Cables pass through the middle of a robot's roll joint. They need a smooth lining that turns with the forearm and keeps grease out. Distances run backwards from the forearm's seat face, in mm.

- The aluminium forearm has a 59 H7 bore, 17 deep, ahead of that face.
- The reducer bolted against the face has a 57 bore back to 83.
- A fixed sleeve with a 56 bore lies from 146 to 165.5. Behind it a lip seal for a 55 shaft reaches to 173.5, and is pushed on from the rear.
- Plastic edge bushings for a 50 bore go into both ends.
- ±150° of turn, at up to 430°/s.
- The part must stay tight in the forearm up to 90 °C.
- 800 a year.

The bushings ask for a 50 mm bore and the seal for 55 mm outside, which leaves a 2.5 mm wall. Over 196 mm of length that calls for steel, and C45 can be hardened where the seal runs.

The front 16.7 mm are a collar, 0.095 mm larger than the forearm's bore and shrunk in. It ends 0.3 mm inside the seat face, clear of the reducer. At 90 °C aluminium outgrows steel by 12 × 10⁻⁶ × 59 × 70 = 0.050 mm, and H7 may take 0.030 more, so it still grips. If it ever let go, the collar couldn't slip back through the reducer's 57 mm bore.

Behind the collar the tube is 55.3 mm across, 0.35 mm clear of the fixed sleeve all round. Only the last 20 mm are brought to 55 mm, hardened by induction and ground. The rear end tapers to 51.3 mm over 5 mm, so the seal's lip slides on without being cut. It is turned from tube.

The part in build123d (millimetres):

```python
"""Guide tube. z = 0 is its rear end and z points forwards; the forearm's seat face is at z = 179."""

import math
from collections import namedtuple
from build123d import *

LEAD = 0.5  # lead-in chamfer of seats and spigots
SHRUNK = 0.095  # of a steel spigot that is shrunk into aluminium: it grips to 90 degrees C
PITCH = {3: 0.5, 4: 0.7, 5: 0.8, 6: 1, 8: 1.25, 10: 1.5, 12: 1.75, 16: 2}
Flat = namedtuple("Flat", "name side level outline height")  # all within the outline comes off, down to the level
Bore = namedtuple("Bore", "name side level spots d depth fit", defaults=[False])  # fit: H7, with a lead-in
Tap = namedtuple("Tap", "name side level spots d depth fine", defaults=[0])  # fine: the pitch, if it isn't the coarse one
Sink = namedtuple("Sink", "name side level spots d depth mouth")  # drilled, and countersunk at 90 degrees
Mouth = namedtuple("Mouth", "name side level spots d depth")  # the cone that leads an O-ring into a bore


def polar(r, angle, centre=(0, 0)):
    return centre[0] + r * math.cos(math.radians(angle)), centre[1] + r * math.sin(math.radians(angle))


def inset(outline, by):
    return [(u, v, r - by) for u, v, r in outline]


def band(outline):
    """Start, middle and end of the arc on which the band lies on each circle."""
    normals = []
    for (u0, v0, r0), (u1, v1, r1) in zip(outline, outline[1:] + outline[:1]):
        normals.append(math.degrees(math.atan2(v1 - v0, u1 - u0) - math.acos((r0 - r1) / math.hypot(u1 - u0, v1 - v0))))
    arcs = []
    for k, (u, v, r) in enumerate(outline):
        sweep = (normals[k] - normals[k - 1]) % 360 - 360 * (r < 0)
        arcs.append([polar(r, normals[k - 1] + f * sweep, (u, v)) for f in (0, 0.5, 1)])
    return arcs


RING_LEAD_ANGLE = 18
ROLL_OUT = 267
TUBE_D = 55
TUBE_COLLAR = 59
CABLE_BORE = 50
TUBE_REAR = 88
TUBE_FRONT = 284


def way(side):
    return Vector(*[(1 if side[0] == "+" else -1) * (side[1] == a) for a in "XYZ"])


def spot(axis, level, at=(0, 0)):
    u, v = at[:2]
    return Vector({"X": (level, u, v), "Y": (u, level, v), "Z": (u, v, level)}[axis[-1]])


def seat(side, level, at=(0, 0), heading=0):
    """A place on a side of a piece: z points out of that side, x along the heading."""
    return Plane(spot(side, level, at), x_dir=spot(side, 0, polar(1, heading)), z_dir=way(side)).location


def rim(axis, level, outline):
    if len(outline) == 1:
        return Wire.make_circle(outline[0][2], Plane(seat("+" + axis[-1], level, outline[0], 17)))
    arcs = [[spot(axis, level, p) for p in arc] for arc in band(outline)]
    return Wire([e for a, b in zip(arcs, arcs[1:] + arcs[:1]) for e in (Edge.make_three_point_arc(*a), Edge.make_line(a[2], b[0]))])


def slab(axis, outline, start, end, draft=0, edge=0):
    """The outline extruded along an axis from start to end, narrowing by the draft, its far edge rounded."""
    if draft:
        far = inset(outline, abs(end - start) * math.tan(math.radians(draft)))
        solid = Solid.make_loft([rim(axis, start, outline), rim(axis, end, far)], ruled=True)
    else:
        solid = Solid.extrude(Face(rim(axis, start, outline)), spot(axis, end - start))
    if edge:
        top = solid.faces().sort_by(Axis((0, 0, 0), spot(axis, end - start)))[-1]
        solid = solid.fillet(edge, top.edges())
    return solid


def spun(profile):
    """A solid of revolution about z through points (d, z)."""
    points = [p for p, q in zip(profile, profile[1:] + profile[:1]) if p != q]
    return Solid.revolve(Face(Wire.make_polygon([(d / 2, 0, z) for d, z in points])), 360, Axis.Z)


def tap_drill(cut):
    """Diameter and depth of the hole under a thread."""
    pitch = cut.fine or PITCH[cut.d]
    return round(cut.d - pitch + 0.01, 1), cut.depth + 2 * pitch


def chips(cut):
    """The solids that one machined feature takes away."""
    if isinstance(cut, Flat):
        return [slab(cut.side, cut.outline, cut.level, cut.level + sum(way(cut.side)) * cut.height)]
    wall = [(cut.d, 0.2), (cut.d, -cut.depth)]
    if isinstance(cut, Tap):
        core, depth = tap_drill(cut)
        wall += [(core, -cut.depth), (core, -depth)]
    if isinstance(cut, Sink):
        wall[:1] = [(cut.mouth + 0.4, 0.2), (cut.d, (cut.d - cut.mouth) / 2)]
    if isinstance(cut, Mouth):
        wall[0] = (cut.d + 2 * (cut.depth + 0.2) * math.tan(math.radians(RING_LEAD_ANGLE)), 0.2)
    if isinstance(cut, Bore) and cut.fit:
        wall[:1] = [(cut.d + 2 * LEAD + 0.4, 0.2), (cut.d, -LEAD)]
    tool = spun([(0, 0.2), *wall, (0, wall[-1][1])])
    return [tool.moved(seat(cut.side, cut.level, at, 7)) for at in cut.spots]


def machine(cuts):
    """Takes machined features off the part that is being built."""
    for side in sorted({cut.side for cut in cuts}):
        add([chip for cut in cuts if cut.side == side for chip in chips(cut)], mode=Mode.SUBTRACT, clean=False)


def stepped(start, steps, inside=False, chamfer=LEAD):
    """Points (d, z) along steps (d, to z) of a turned face, each outer corner chamfered."""
    s, points, z = -1 if inside else 1, [], start
    for k, (d, end) in enumerate(steps):
        before = min(chamfer, s * (d - steps[k - 1][0]) / 2) if k else chamfer
        after = min(chamfer, s * (d - steps[k + 1][0]) / 2) if k + 1 < len(steps) else chamfer
        points += [(d - 2 * s * before, z), (d, z + before)] if before > 0 else [(d, z)]
        points += [(d, end - after), (d - 2 * s * after, end)] if after > 0 else [(d, end)]
        z = end
    return points


Round = namedtuple("Round", "outside inside")  # both as points (d, z), z rising


def turned(shape):
    inside = shape.inside or [(0, shape.outside[0][1]), (0, shape.outside[-1][1])]
    return spun(shape.outside + inside[::-1])


SEAL_LEAD, SEAL_TRACK = (51.3, 5), 20  # DIN 3760 lead-in; the track is hardened and ground
GUIDE_TUBE = Round([(SEAL_LEAD[0], 0), (TUBE_D, SEAL_LEAD[1]),
                    *stepped(SEAL_TRACK, [(TUBE_D + 0.3, ROLL_OUT - TUBE_REAR + 0.3), (TUBE_COLLAR + SHRUNK, TUBE_FRONT - TUBE_REAR)], chamfer=0.15)],
                   stepped(0, [(CABLE_BORE, TUBE_FRONT - TUBE_REAR)], True, 0.3))
shape = GUIDE_TUBE
cuts = ()

with BuildPart() as piece:
    add(turned(shape))
    machine(cuts)

result = piece.part
```
